We need the piece that spreads a robot arm's load onto the small hub of its force sensor. Measure from the sensor's axis.

Underneath is a hub spacer, 210 across, with eight 22 mm holes on a 164 circle, the first at 22.5°. Long M20 screws come down through both into the sensor. Two 12 mm pins stand 14 up from it on the X axis: a round dowel at +82, and at −82 a diamond pin, which gives way along X.

On top stands an iron riser. Its foot is a ring 374 to 490 across, with twelve 17.5 holes on a 452 circle, the first at 15°, and two 12 mm dowel holes at ±226 on X. A thin black skirt hangs from this part's rim, and a plastic cone rises over it from the rim's top 22 mm. Together they are 6 thick and 672 inside, with eight 6.6 holes 11 below this part's top, at ±30°, ±80°, ±100° and ±150° from X.

Two sensor leads with plugs must pass upward at radius 146, at 120° and 300°. The tilting peak is 4,000 N m. Quantity: 300 a year.

The load comes in on a ring up to 490 across and leaves through a hub of 210, so the piece works in bending between them. At the hub's edge, half the 4,000 N m crosses a chord of about 440 mm. With 48 mm of thickness that gives 2,000,000 / (440 × 48² / 6) = 12 MPa. The thickness is there for stiffness, since flexing would blur the sensor's reading.

S355 plate, flame-cut, faced and ground on both sides, gives two true seats at low cost.

The disc is 672 across, so the skirt and cone screw straight to its edge with eight M6 screws, 11 below the top. The M20 heads stand on the upper face, inside the riser's foot. The riser's M16 threads are 28 deep. Dowel holes on each face carry the alignment through, and two 17.5 holes pass the leads. The centre hole is 120.

The model, in build123d:

```python
"""Sensor top plate. Its axis is the sensor's; z counts from the floor, so the plate lies from 452 to 500."""

import math
from functools import cache
from typing import NamedTuple
from build123d import *

Z = Vector(0, 0, 1)
PITCH = {3: 0.5, 4: 0.7, 5: 0.8, 6: 1, 8: 1.25, 10: 1.5, 12: 1.75, 16: 2, 20: 2.5}
TAP_DRILL = {3: 2.5, 4: 3.3, 5: 4.2, 6: 5, 8: 6.8, 10: 8.5, 12: 10.2, 16: 14, 20: 17.5}
CLEARANCE = {3: 3.4, 4: 4.5, 5: 5.5, 6: 6.6, 8: 9, 10: 11, 12: 13.5, 16: 17.5, 20: 22}
COUNTERBORE = {4: 8, 5: 10, 6: 11, 8: 15, 10: 18, 12: 20, 16: 26, 20: 36}
WASHER = {5: (5.3, 10, 1), 6: (6.4, 12, 1.6), 10: (10.5, 20, 2), 12: (13, 24, 2.5)}  # bore, across, thick
TIGHT = 0.02


def at(point, way, x=None):
    """The place at a point whose z runs along a way."""
    return Plane(Vector(point), x_dir=x, z_dir=way).location


def polar(r, angle):
    return r * math.cos(math.radians(angle)), r * math.sin(math.radians(angle))


def spots(place, points):
    return tuple(place * Pos(*p) for p in points)


def circle_of(place, across, count, first=0):
    return spots(place, [polar(across / 2, first + 360 * k / count) for k in range(count)])


def radial(r, z, angles):
    return tuple(at((*polar(r, a), z), (*polar(1, a), 0)) for a in angles)


def lifted(places, by):
    return tuple(p * Pos(0, 0, by) for p in places)


def reversed_at(places, by=0):
    return tuple(p * Pos(0, 0, by) * Rot(180, 0, 0) for p in places)


def seen_from(place, places):
    return tuple(place.inverse() * p for p in places)


def polygon(points, plane=Plane.XY):
    return Face(Wire.make_polygon([plane.from_local_coords(p) for p in points]))


def half_section(profile):
    return polygon(profile, Plane.XZ)


def round_body(profile, place=Location()):
    return Solid.revolve(half_section(profile), 360, Axis.Z).moved(place)


def disc(r, centre=(0, 0)):
    return Face(Wire.make_circle(r, Plane((*centre, 0))))


class Holes(NamedTuple):
    """Like holes. Each place is a mouth, its z out of the work; sink is a counterbore or spot face above it (across, high)."""
    places: tuple
    d: float
    depth: float
    kind: str = "drill"  # or "tap", "ream"
    through: bool = False
    sink: tuple = ()
    rise: float = 0  # of the sink's floor towards its wall, if a pointed drill makes it

    @property
    def core(self):
        return {"drill": self.d, "ream": round(self.d) - (0.2 if self.d < 13 else 0.25), "tap": TAP_DRILL.get(self.d)}[self.kind]

    @property
    def drilled(self):
        """How deep the drill's full diameter goes."""
        return self.depth + {"drill": 0, "ream": 0.5, "tap": round(2 * PITCH.get(self.d, 1), 1)}[self.kind] * (not self.through)

    def cutters(self):
        core = self.core / 2
        tip = [(0, -self.depth)] if self.through else [(0, -self.drilled - core * math.tan(math.radians(20))), (core, -self.drilled), (core, -self.depth)]
        top = [(self.sink[0] / 2, self.rise), (self.sink[0] / 2, self.sink[1]), (0, self.sink[1])] if self.sink else [(0, 0)]
        profile = [*tip, (self.d / 2, -self.depth), (self.d / 2, 0), *top]
        cutter = round_body([p for p, q in zip(profile, profile[1:] + [None]) if p != q])
        return [cutter.moved(p) for p in self.places]

    def within(self, place):
        return self._replace(places=seen_from(place, self.places))

    def threads(self):
        return [{"male": False, "d": self.d, "pitch": PITCH[self.d], "from": list(p.position), "to": list((p * Pos(0, 0, -self.depth)).position)} for p in self.places]


class Screws(NamedTuple):
    """Like screws. Each place lies on the face that is tapped, its z towards the head, which bears grip above it."""
    places: tuple
    size: int
    length: int
    grip: float
    standard: str = "ISO4762"

    @property
    def heads(self):
        return lifted(self.places, self.grip)

    def tapped(self, through=0, deep=0):
        """through: the wall that the holes pass. deep: for a set of which only some holes break through."""
        return Holes(self.places, self.size, through or deep or math.ceil(self.length - self.grip + 1.5 * PITCH[self.size]), "tap", bool(through))

    def clear(self, sunk=0, wall=0):
        """The holes in the piece under the heads, which is wall thick if others lie below it."""
        return Holes(self.heads, CLEARANCE[self.size], wall or self.grip, through=True, sink=(COUNTERBORE[self.size], sunk) if sunk else ())

    def under_washers(self, sunk):
        """The holes, with a spot face for each washer."""
        _, across, thick = WASHER[self.size]
        return Holes(lifted(self.heads, -thick), CLEARANCE[self.size], self.grip - thick, through=True, sink=(across + 2, sunk))


def cutters(features):
    return [solid for feature in features for solid in feature.cutters()]


CONE_WALL = 4
BAND_SHEET = 2
PEDESTAL_TOP = 300
THICK_PLATE = 48
SENSOR_HOLE = 120
SENSOR_FLOOR = PEDESTAL_TOP + THICK_PLATE
FLEXURE_HIGH = 46
HUB_SPACER = 58
HUB_CIRCLE = 164
FLEXURE_TOP = SENSOR_FLOOR + FLEXURE_HIGH
TOP_PLATE, SENSOR_TOP = 672, FLEXURE_TOP + HUB_SPACER + THICK_PLATE
HUB_BOLTS = Screws(circle_of(Pos(0, 0, FLEXURE_TOP), HUB_CIRCLE, 8, 22.5), 20, 140, HUB_SPACER + THICK_PLATE)
SEAT_DOWEL = (12, 30, 14)  # across, long, and in the upper piece
HUB_DOWELS, SPACER_DOWELS = (circle_of(Pos(0, 0, z), HUB_CIRCLE, 2) for z in (FLEXURE_TOP, FLEXURE_TOP + HUB_SPACER))
BOARD_ANGLES = (120, 300)
SENSOR_WAYS = spots(Pos(0, 0, SENSOR_TOP), [polar(146, a) for a in BOARD_ANGLES])
RIM_SCREWS = Screws(radial(TOP_PLATE / 2, 489, (-80, -30, 30, 80, 100, 150, 210, 260)), 6, 16, BAND_SHEET + CONE_WALL + WASHER[6][2], "ISO7380")
RISER_BOLTS = Screws(circle_of(Pos(0, 0, SENSOR_TOP), 452, 12, 15), 16, 50, 25)
RISER_DOWELS = circle_of(Pos(0, 0, SENSOR_TOP), 452, 2)


def dowel_holes(places, across, depth, pressed=True):
    return Holes(tuple(places), round(across - TIGHT * pressed, 2), depth, "ream")


def pressed_in(places, dowel=SEAT_DOWEL):
    """The holes in the piece that keeps the dowels."""
    return dowel_holes(places, dowel[0], dowel[1] - dowel[2])


def slid_over(places):
    """The holes in the piece that is set down on them."""
    return dowel_holes(reversed_at(places), SEAT_DOWEL[0], SEAT_DOWEL[2] + 2, False)


TOP_PLATE_CUTS = [HUB_BOLTS.clear(wall=THICK_PLATE), RISER_BOLTS.tapped(), RIM_SCREWS.tapped(), Holes(SENSOR_WAYS, 17.5, THICK_PLATE, through=True), slid_over(SPACER_DOWELS), pressed_in(RISER_DOWELS)]


def round_plate(across):
    return Face(disc(across / 2).outer_wire(), [disc(SENSOR_HOLE / 2).outer_wire()])


@cache
def make_sensor_top_plate():
    with BuildPart() as plate:
        extrude(round_plate(TOP_PLATE).moved(Pos(0, 0, SENSOR_TOP - THICK_PLATE)), THICK_PLATE, dir=Z)
        add(cutters(TOP_PLATE_CUTS), mode=Mode.SUBTRACT)
    return plate.part


result = make_sensor_top_plate()
```
